- This part gives a profiled guide rail a straight, flat bed on a welded steel beam whose own surface is uneven.
- Datum: the rail's screw line (y = 0) and the beam's top (z = 0).
- Rail: 28 mm wide, underside at z = 12.7, M8 screws every 80 mm that reach 11 mm below the rail. It must lie against a straight edge on one side.
- Guide blocks pass over it; nothing may stand higher than 6 mm above the rail's underside.
- The beam is flat to y = +25. Other parts begin at y = -22.
- A rail is 6,700 mm long and rests on seven of these in a row.
- Load: 2.1 kN from each passing block.
- 336 a year.

A rail copies whatever it lies on, so the bed must be cut after the beam has finished moving. The seat goes on as plain S235 bar, stitch-welded. After straightening and stress relief, all the seats of a beam are milled and tapped in line.

The finished section is 34.9 x 15.9 mm. The rail's face lies at 12.7 mm, and a shoulder at y = 14 locates the rail's side. The shoulder stands 3.2 mm above the face, which leaves 2.8 mm under the passing blocks.

Each length is 950 mm on a 960 mm pitch, so the 10 mm gaps fall midway between two screws and the 80 mm pitch runs through. Twelve M8 threads go right through; the screws use 11 mm of the 12.7.

The model, in CadQuery:

```python
"""X rail seat."""

import cadquery as cq


def row(count, pitch):
    """Evenly spaced places about zero."""
    return [(k - (count - 1) / 2) * pitch for k in range(count)]


T13 = 12.7
GUIDE_W, GUIDE_SCREW = 28, 8  # ISO 12090 size 30, low block
SEAT_W, SEAT_H = 34.925, 15.875
SEAT_FACE = T13
SEAT_EDGE = -15
SEAT_SHOULDER = GUIDE_W / 2
SEAT_PITCH = 960
SCREW_PITCH = 80
SEAT_GAP = 10


def make_x_rail_seat():
    """Bar with a reference shoulder. Each length is stitch-welded on as plain bar; the beam is straightened to ISO 13920 class E and
    stress-relieved, and all its seats are milled and tapped in line, their height taken from the tube's highest point.
    The drills' run-out in the tube's wall is left out."""
    return (
        cq.Workplane("YZ")
        .polyline([
            (SEAT_EDGE, 0),
            (SEAT_EDGE + SEAT_W, 0),
            (SEAT_EDGE + SEAT_W, SEAT_H),
            (SEAT_SHOULDER, SEAT_H),
            (SEAT_SHOULDER, SEAT_FACE),
            (SEAT_EDGE, SEAT_FACE),
        ])
        .close()
        .extrude((SEAT_PITCH - SEAT_GAP) / 2, both=True)
        .copyWorkplane(cq.Workplane("XY", origin=(0, 0, SEAT_FACE)))
        .pushPoints([(x, 0) for x in row(SEAT_PITCH // SCREW_PITCH, SCREW_PITCH)])
        .hole(GUIDE_SCREW)
    )


result = make_x_rail_seat()
```
